- Front wall of a splash enclosure that rides on a grinder's table. The operator loads work through it. Heights are from the top of the enclosure's 2 mm floor sheet, widths from the middle.
- The floor's front edge butts against the wall's inner face.
- Two sliding doors stand behind the wall. Shut, they cover 350 mm to each side, from 38 to 324 mm up.
- Their bottom track is fixed to the wall from 29 to 49 mm up, 610 mm to each side. Two top guides sit from 309 to 329 mm up, 315 to 605 mm out.
- The end panels lean in by 9 degrees and meet the wall 736 mm out at the floor and 684 mm out at 329 mm up.
- Coolant spray and grit; reversals at 25 m/min.
- Loading from above must stay possible.
- 300 a year.

The track, guides, floor and end panels are all welded to this wall, so it can be one flat sheet. I use 2 mm DC01, laser cut and painted, with no bends. It is thick enough to weld without much distortion.

The opening runs out through the top edge, so work can be lowered in from above. Its sill is 51 mm up, just above the track. It is 680 mm wide, and the shut doors overlap it by 10 mm on each side and 13 mm at the sill.

Near the top the opening narrows to 624 mm. The guides begin 315 mm out, and at full width their inner ends would have no sheet behind them. The corners are cut at an angle, not square.

The ends slope at 9 degrees to meet the end panels. The bottom edge hangs up to 12 mm below the floor's top, so it covers the floor's edge and gives room for the weld.

The model, in OpenSCAD:

```openscad
// Enclosure front. Z = 0 lies 1074 mm below the top of the floor sheet; the wall's outer face is at y = 0.

$fn = 96;

SHEET = 2;

RIM_Z = 1070;
FLOOR_Z = RIM_Z + 2;
ENCLOSURE_HALF = 762;
ENCLOSURE_TOP = 1403;
FLOOR_TOP = FLOOR_Z + SHEET;
SKIRT = [641, 1062];
END_LEAN = 9;
END_BEVEL = 24;
DOOR_OPENING = [[312, ENCLOSURE_TOP], [312, 1365], [340, 1337], [340, 1150], [315, 1125]];

foot = ENCLOSURE_HALF - (END_BEVEL + SHEET / sqrt(2)) / cos(END_LEAN);

function symmetric(half) = concat(
    half,
    [for (i = [len(half) - 1 : -1 : 0]) [-half[i][0], half[i][1]]]
);

translate([0, SHEET, 0])
    rotate([90, 0, 0])
        linear_extrude(height = SHEET)
            polygon(symmetric(concat(
                [
                    SKIRT,
                    [foot, FLOOR_TOP],
                    [foot - (ENCLOSURE_TOP - FLOOR_TOP) * tan(END_LEAN), ENCLOSURE_TOP]
                ],
                DOOR_OPENING
            )));
```
